This body is cylinder, linkage frame and mount of a two-jaw air gripper working in coolant mist, 600 a year. In mm from the centre of its underside (X jaw to jaw, Z up), it guides a 24.7 piston that stops at Z 23, an 8 rod in a 12 bush topped at Z 29.5, and a 17.92 crosshead up to Z 55, and holds 12 wide rockers on 5 x 20 pins at X ±12.75, Z 43.33 (3,050 N each) and 26.9 wide jaws on 6 pins at X ±27.25, Z 23.5 (2,500 N each). An end plate with a 25.52 spigot closes it below, on four M5 screws at 24.5 x 26, and a 2.5 cover above; the adapter, on top or under the plate, has a 27.5 x 2 tenon and two 4 mm dowels at X, Y (-6, -20) and (6, 20), and takes the ends of the four screws in place of their nuts; air comes at 8 bar through two M5 fittings, and a switch bracket takes two M3 screws, 30 apart at Z 41.5, on the front (-Y), above a 29.4 x 11 x 0.5 nameplate at Z 13.5. The linkage locks at both ends of its stroke, even without air, and a screwdriver from the back must be able to free it.

Everything that must line up sits in one piece, so I mill it from a block of 6061-T6. That is light and needs no die at 600 a year. Hard anodising gives the bore and guide a wearing skin, and the bore is honed after it.

The cylinder is bored from below and the guide from above, with a wall between them for rod seal and bush. The bore's mouth is 25.6 mm, so the piston seal passes the lower air passage untouched.

A straight window 12.2 mm wide takes the 12 mm rockers. Their pins bear on 3.4 mm at each side: 1,525 / (3.4 x 5) = 90 MPa, the highest pressure under any of the body's pins.

Lugs 16 mm high carry the jaws across a 27 mm gap. Each is 10.7 mm deep, and a grub screw beside the pin holds it.

The top has the adapter's slot, with pockets that keep the screws' nuts from turning. Two 5.5 mm holes in the back reach the crosshead.

The part in CadQuery (millimetres):

```python
"""Body."""

from math import radians, sqrt, tan
import cadquery as cq

EDGE = 0.8  # chamfer on the body and its lugs
BREAK = 0.4  # chamfer at both ends of the slot's floor
LEAD = 0.3  # lead-in of holes and pins
BODY_W, BODY_D, BODY_H = 36, 50, 60
LUG_SPAN, LUG_GAP = 68, 27
LUG_D = BODY_D - 2 * EDGE
LUG_H, LUG_TOP = 16, 31.3
LUG_BOTTOM = LUG_TOP - LUG_H
PIVOT_SPAN, PIVOT_Z, PIVOT_D = 54.5, 23.5, 6
PIVOT_X = PIVOT_SPAN / 2
GRUB_SPAN_X = 60
GRUB_SPAN_Y = 40
GRUB_D = 3
GRUB_DEPTH = 7.5  # thread
SENSOR_SPAN, SENSOR_Z, SENSOR_D, SENSOR_SINK = 30, 41.5, 3, 4.2
SENSOR_DEPTH = 5.5  # thread
RECESS_L, RECESS_H, RECESS_Z, RECESS_DEPTH = 30, 11.6, 13.5, 0.7
SLOT_W, SLOT_DEPTH = 27.5, 2
SCREW_SPAN_X = 24.5
SCREW_SPAN_Y = 26
SCREW_HOLE = 5.5
SCREW_HEAD_D = 8.5
NUT_FLATS = 8
SEAT_DEPTH = 2.5
POCKET_W, POCKET_L, POCKET_R, POCKET_D = NUT_FLATS + 0.2, 9.6, 3, SCREW_HEAD_D + 0.2  # in the body: holds a nut by its corners, or takes a head
DOWELS = [(-6, -20), (6, 20)]
DOWEL_D = 4
DOWEL_DEPTH = 5
SLOT_Z = BODY_H - SLOT_DEPTH
LEVER = 30.5  # pivot to jaw pin
TOGGLE_W = 12  # across a rocker, and across the crosshead's flats; the pins' ends lie within it
LINK_L = 11.5
ROCKER_X = 12.75
ARM = 6.5
ROCKER_PIN_L = 20
ROCKER_TIGHT = 4.985
ROCKER_HOLE_L = BODY_D / 2 + ROCKER_PIN_L / 2 + 1  # from the back face
WINDOW_W, WINDOW_Z = TOGGLE_W + 0.2, 32.5  # the toggle's room, across the body
RELEASE_D, RELEASE_Z = SCREW_HOLE, (39.5, 47.5)  # holes in the back, through which a screwdriver levers the crosshead out of either lock
ROCKER_Z = PIVOT_Z + LEVER - sqrt((ARM + LINK_L) ** 2 - (PIVOT_X - ROCKER_X) ** 2)
BORE_D, BORE_H = 25, 23
MOUTH_D, MOUTH_H = 25.6, 4.5  # wider than the piston's seal, which so passes the lower air passage untouched
BORE_ANGLE = 30
RAMP_H = (MOUTH_D - BORE_D) / 2 / tan(radians(BORE_ANGLE))
GUIDE_D, GUIDE_Z = 18, 29.5
ROD_HOLE = 8.4
GLAND_D, GLAND_H = 10.4, 2  # room for the rod seal
BUSH_D = 12
BUSH_H = 3.5
PORT_D, PORT_DEPTH, PASSAGE_D = 5, 6, 1.5  # ISO 16030 M5 ports; the passages hold the piston under 0.5 m/s
PORTS = [(5, 3.7), (22.2, 22.2)]  # heights of port and passage, under and over the piston
HUB_D = 14
COVER_W, COVER_T, COVER_GAP = 14.8, 2.5, 0.1
COVER_Z = SLOT_Z - COVER_GAP - COVER_T
EAR_W = 13
EAR_SPAN = 26.8
EAR_R = 2.5
COVER_SCREWS = [(-4, -10.9), (4, 10.9)]
COVER_SCREW_D = 2.5
COVER_THREAD_L = 4.8
PITCH = {2.5: 0.45, 3: 0.5, 5: 0.8}
DRILL_POINT = 140
REAM_STOCK, REAM_PAST = 0.2, 0.6  # a reamed hole is drilled so much smaller, and so much deeper


def tap_drill(d):
    return round(d - PITCH[d], 2)


def drill_depth(d, thread):
    return thread + 3 * PITCH[d]


def point_length(d):
    return d / 2 / tan(radians(DRILL_POINT / 2))


def turned(outline):
    """A solid of revolution about Z from (radius, z) corners."""
    return cq.Workplane("XZ").polyline(outline).close().revolve(360, (0, 0, 0), (0, 1, 0))


def blind_thread(d, thread, sink=None):
    """The room of a blind tapped hole, from z = 0 down: countersink, thread, tap drill and its point."""
    sink, core, depth = sink or d + 2 * LEAD, tap_drill(d), drill_depth(d, thread)
    return turned([(0, 0), (sink / 2, 0), (d / 2, (d - sink) / 2), (d / 2, -thread), (core / 2, -thread), (core / 2, -depth), (0, -depth - point_length(core))])


def blind_reamed(d, depth):
    """The room of a blind reamed hole, from z = 0 down: lead-in, fit, drill and its point."""
    core, drilled = round(d - REAM_STOCK, 1), depth + REAM_PAST
    return turned([(0, 0), (d / 2 + LEAD, 0), (d / 2, -LEAD), (d / 2, -depth), (core / 2, -depth), (core / 2, -drilled), (0, -drilled - point_length(core))])


def blind_drilled(d, depth):
    """The room of a drilled hole, from z = 0 down, with its lead-in and point."""
    return turned([(0, 0), (d / 2 + LEAD, 0), (d / 2, -LEAD), (d / 2, -depth), (0, -depth - point_length(d))])


def placed(tool, plane, points):
    """Copies of a tool at points of a workplane."""
    return plane.pushPoints(points).eachpoint(lambda loc: tool.val().moved(loc), True)


def mirrored(half):
    """The corners of a symmetric outline, from those on its right."""
    return half + [(-x, y) for x, y in reversed(half)]


bottom = cq.Workplane(cq.Plane((0, 0, 0), (1, 0, 0), (0, 0, -1)))
top = cq.Workplane("XY", origin=(0, 0, BODY_H))
seat = cq.Workplane("XY", origin=(0, 0, COVER_Z))
front = cq.Workplane("XZ", origin=(0, -BODY_D / 2, 0))
back = cq.Workplane(cq.Plane((0, BODY_D / 2, 0), (-1, 0, 0), (0, 1, 0)))

end, side = LUG_SPAN / 2, LUG_GAP / 2
gap = (
    cq.Workplane("XY")
    .polyline(mirrored([(end - EDGE, -side), (end, -side - EDGE), (end, side + EDGE), (end - EDGE, side)]))
    .close()
    .extrude(BODY_H)
)
lugs = (
    cq.Workplane("XY", origin=(0, 0, (LUG_BOTTOM + LUG_TOP) / 2))
    .box(LUG_SPAN, LUG_D, LUG_H)
    .edges("|Y").chamfer(EDGE)
    .faces("|Y").edges().chamfer(EDGE)
    .cut(gap)
)
body = (
    cq.Workplane("XY")
    .box(BODY_W, BODY_D, BODY_H, centered=(True, True, False))
    .edges("|Y").chamfer(EDGE)
    .faces("|Y").edges().chamfer(EDGE)
    .union(lugs)
)

# Mounting slot and screw holes
side = BODY_W / 2
slot = (
    cq.Workplane("XZ")
    .polyline(mirrored([(side - BREAK, SLOT_Z), (side, SLOT_Z - BREAK), (side, BODY_H)]))
    .close()
    .extrude(SLOT_W / 2, both=True)
)
screws = top.rarray(SCREW_SPAN_X, SCREW_SPAN_Y, 2, 2)
body = (
    body.cut(slot)
    .cut(screws.rect(POCKET_W, POCKET_L).extrude(-SEAT_DEPTH).edges("|Z").fillet(POCKET_R))
    .cut(screws.circle(POCKET_D / 2).extrude(-SEAT_DEPTH))
    .cut(screws.circle(SCREW_HOLE / 2).extrude(-BODY_H))
)

# Dowel holes in both ends
dowel_hole = blind_reamed(DOWEL_D, DOWEL_DEPTH)
body = body.cut(placed(dowel_hole, top, DOWELS)).cut(placed(dowel_hole, bottom, [(x, -y) for x, y in DOWELS]))

# The cover's recess and screws
ears = (
    seat.rect(EAR_W + 2 * COVER_GAP, EAR_SPAN + 2 * COVER_GAP)
    .extrude(BODY_H - COVER_Z)
    .edges("|Z").fillet(EAR_R + COVER_GAP)
)
cover_recess = (
    seat.rect(BODY_W + 2 * COVER_GAP, COVER_W + 2 * COVER_GAP)
    .extrude(BODY_H - COVER_Z)
    .union(ears)
    .edges("|Z")
    .edges(cq.selectors.BoxSelector((-EAR_W, -COVER_W / 2 - 1, 0), (EAR_W, COVER_W / 2 + 1, BODY_H)))
    .fillet(EAR_R)
)
body = body.cut(cover_recess).cut(placed(blind_thread(COVER_SCREW_D, COVER_THREAD_L), seat, COVER_SCREWS))

# Cylinder, dividing wall, guide and window
bush_z = GUIDE_Z - BUSH_H
cylinder = turned([
    (0, 0), (MOUTH_D / 2 + LEAD, 0), (MOUTH_D / 2, LEAD), (MOUTH_D / 2, MOUTH_H), (BORE_D / 2, MOUTH_H + RAMP_H), (BORE_D / 2, BORE_H),
    (ROD_HOLE / 2, BORE_H), (ROD_HOLE / 2, bush_z - GLAND_H), (GLAND_D / 2, bush_z - GLAND_H), (GLAND_D / 2, bush_z),
    (BUSH_D / 2, bush_z), (BUSH_D / 2, GUIDE_Z - LEAD), (BUSH_D / 2 + LEAD, GUIDE_Z), (GUIDE_D / 2, GUIDE_Z),
    (GUIDE_D / 2, COVER_Z - LEAD), (GUIDE_D / 2 + LEAD, COVER_Z), (0, COVER_Z)])
side = WINDOW_W / 2
window = (
    cq.Workplane("YZ")
    .polyline(mirrored([(side, WINDOW_Z), (side, COVER_Z - LEAD), (side + LEAD, COVER_Z)]))
    .close()
    .extrude(BODY_W / 2, both=True)
)
body = body.cut(cylinder).cut(window)

# Grub screws and pivot holes
grubs = [(x, y) for x in (-GRUB_SPAN_X / 2, GRUB_SPAN_X / 2) for y in (-GRUB_SPAN_Y / 2, GRUB_SPAN_Y / 2)]
body = body.cut(placed(blind_thread(GRUB_D, GRUB_DEPTH, GRUB_D + LEAD), cq.Workplane("XY", origin=(0, 0, LUG_TOP)), grubs))
for turn in (1, -1):
    lug_face = cq.Workplane(cq.Plane((0, turn * LUG_D / 2, PIVOT_Z), (1, 0, 0), (0, turn, 0)))
    body = (
        body.copyWorkplane(lug_face)
        .pushPoints([(-PIVOT_X, 0), (PIVOT_X, 0)])
        .cskHole(PIVOT_D, PIVOT_D + 2 * LEAD, 90, depth=LUG_D / 2)
    )

# Front: sensor bracket holes and the nameplate's recess
sensor_hole = blind_thread(SENSOR_D, SENSOR_DEPTH, SENSOR_SINK)
body = (
    body.cut(placed(sensor_hole, front, [(-SENSOR_SPAN / 2, SENSOR_Z), (SENSOR_SPAN / 2, SENSOR_Z)]))
    .cut(front.pushPoints([(0, RECESS_Z)]).slot2D(RECESS_L, RECESS_H).extrude(-RECESS_DEPTH))
)

# Back: air ports with their passages, the holes of the rocker pins, and the release holes
for port_z, passage_z in PORTS:
    body = (
        body.cut(placed(blind_thread(PORT_D, PORT_DEPTH), back, [(0, port_z)]))
        .cut(back.pushPoints([(0, passage_z)]).circle(PASSAGE_D / 2).extrude(-(BODY_D - HUB_D) / 2))
    )
rockers = [(-ROCKER_X, ROCKER_Z), (ROCKER_X, ROCKER_Z)]
body = (
    body.cut(placed(blind_drilled(SCREW_HOLE, (BODY_D - SCREW_SPAN_Y) / 2), back, rockers))
    .cut(placed(blind_reamed(ROCKER_TIGHT, ROCKER_HOLE_L), back, rockers))
    .cut(placed(blind_drilled(RELEASE_D, (BODY_D - WINDOW_W) / 2), back, [(0, z) for z in RELEASE_Z]))
)

result = body
```
